Design the holder for a contact roller that presses a running abrasive belt onto the work.

- Datum: the middle of the holder's top face. The belt runs lengthwise.
- Above: two 16 mm press rods, tapped M8, 29 mm either side of the middle lengthwise. Together they push down 494 N.
- Roller: 70 mm across and 80 wide, axis crosswise, 51 below the datum. Its fixed axle is 84 long, tapped M6 at both ends.
- Belt: 100 wide, under the roller. It can rise up to 5 degrees away from it and must not be touched.
- At the top of the stroke a plate hangs close by: more than 66 mm from the middle lengthwise, nothing may stand higher than 17 below the datum.
- Abrasive dust; 12 a year.

A U folded from one 5 mm S235 sheet holds the roller from both sides without a weld. Its legs stand 84 apart inside, so the M6 screws clamp them against the axle's ends and the fork becomes a closed frame.

The press rods push on the top between the legs: 494 N x 89 / 4 = 11 N m. Across the 102 mm left beside the two rod holes, that is 26 MPa.

The legs end 22 mm below the axle. With the belt rising at 5 degrees, it still passes about 5 mm under their far corners. They are 180 mm long, but the top is only 120. The shoulders start 22 mm down, which clears the hanging plate by 5 mm at full height.

Laser cutting and two bends suit twelve a year, and powder coating protects the steel.

The model, in CadQuery:

```python
"""Roller fork. The origin is the middle of its top."""

import cadquery as cq

PM = (-1, 1)
CLEAR = {3: 3.4, 4: 4.5, 5: 5.5, 6: 6.6, 8: 9, 10: 11, 12: 13.5, 14: 15.5, 16: 17.5}
PULLEY_D = 250
PULLEY_Z = 2271
SHIFT_Z = 2307
BODY_H = 70
PRESS_RANGE = (-60, 40)
PRESS_ROD_X = 29
FORK_Z = SHIFT_Z - BODY_H / 2 - PRESS_RANGE[1]
FORK_T = 5
FORK_GAP = 84
CONTACT_D = 70
CONTACT_Z = PULLEY_Z - PULLEY_D / 2 + CONTACT_D / 2

low = CONTACT_Z - FORK_Z - 22
base = cq.Workplane("XY", origin=(0, 0, low))
gap = (
    base.box(180, FORK_GAP, -low - FORK_T, centered=(True, True, False))
    .edges("|X and >Z")
    .fillet(FORK_T)
)
part = (
    base.box(180, FORK_GAP + 2 * FORK_T, -low, centered=(True, True, False))
    .edges("|X and >Z")
    .fillet(2 * FORK_T)
    .cut(gap)
)

top = cq.Workplane("XY")
part = part.cut(top.pushPoints([(s * 75, 0) for s in PM]).rect(30, 120).extrude(-22))
part = part.cut(top.pushPoints([(s * PRESS_ROD_X, 0) for s in PM]).circle(CLEAR[8] / 2).extrude(-FORK_T))
part = part.cut(
    cq.Workplane("XZ").center(0, CONTACT_Z - FORK_Z).circle(CLEAR[6] / 2).extrude(60, both=True)
)

result = part
```
